Under the door of a bench cabinet runs a strip that swings with it and carries on the line of the cabinet's black base plate. The door is 380 mm wide and 28 deep, with front corners of 15 mm radius. Its underside has M4 nuts behind 1.2 mm sheet at 140 mm either side of the middle, half-way between front and back. With the door shut, the base plate begins 2 mm behind it. That plate is 8 mm thick, with its top level with the door's underside and a 4 mm chamfer round its lower edge. The bench is 20 mm below the door, and at least 8 mm must stay free for a cloth. The strip gets knocks and is wiped with water and ethanol. Yearly need: 300.

To the eye the strip and the base plate are one piece, so it copies the plate's section: 8 mm thick, with a 4 mm chamfer round the lower edge. That leaves 12 mm above the bench. I mill it from 6061 and anodise it black. It weighs about 0.21 kg, which matters little to the hinges.

The outline is 380 x 28 mm, the door's own. The front corners have the door's 15 mm radius. The rear ones are square, as the door's are, and the chamfers meet there in a mitre.

Two screws from below hold it. Their 4.5 mm holes are countersunk to 9 mm, so no head hangs down to catch a cloth. An M4 x 12 countersunk screw passes the 8 mm and leaves 4 mm for the door's sheet and nut.

The model, in CadQuery:

```python
"""Sill, in its place under the shut door.

z = 0 is the bench, y = 0 the front edge of the cabinet's base plate and x = 0 the door's middle; the front faces -y.
"""

import cadquery as cq

M4_CLEAR = 4.5
M4_SINK = 8.96
X = 190
FRONT = -30
CORNER = 15
FOOT_H, BASE_T, BASE_CHAMFER = 12, 8, 4
GAP = 2
SILL_SCREWS = [(s * 140, (FRONT - GAP) / 2) for s in (-1, 1)]
DOWN = (0, 0, -1)


def plinth(y):
    """Black plate under the door, rounded at the front corners and chamfered below."""
    return (
        cq.Workplane("XY", origin=(0, sum(y) / 2, FOOT_H))
        .rect(2 * X, y[1] - y[0])
        .extrude(BASE_T)
        .edges("|Z")
        .edges("<Y")
        .fillet(CORNER)
        .faces("<Z")
        .edges()
        .chamfer(BASE_CHAMFER)
    )


underside = cq.Plane(origin=(0, 0, FOOT_H), xDir=(-1, 0, 0), normal=DOWN)

result = (
    plinth((FRONT, -GAP))
    .copyWorkplane(cq.Workplane(underside))
    .pushPoints(SILL_SCREWS)
    .cskHole(M4_CLEAR, M4_SINK, 90)
)
```
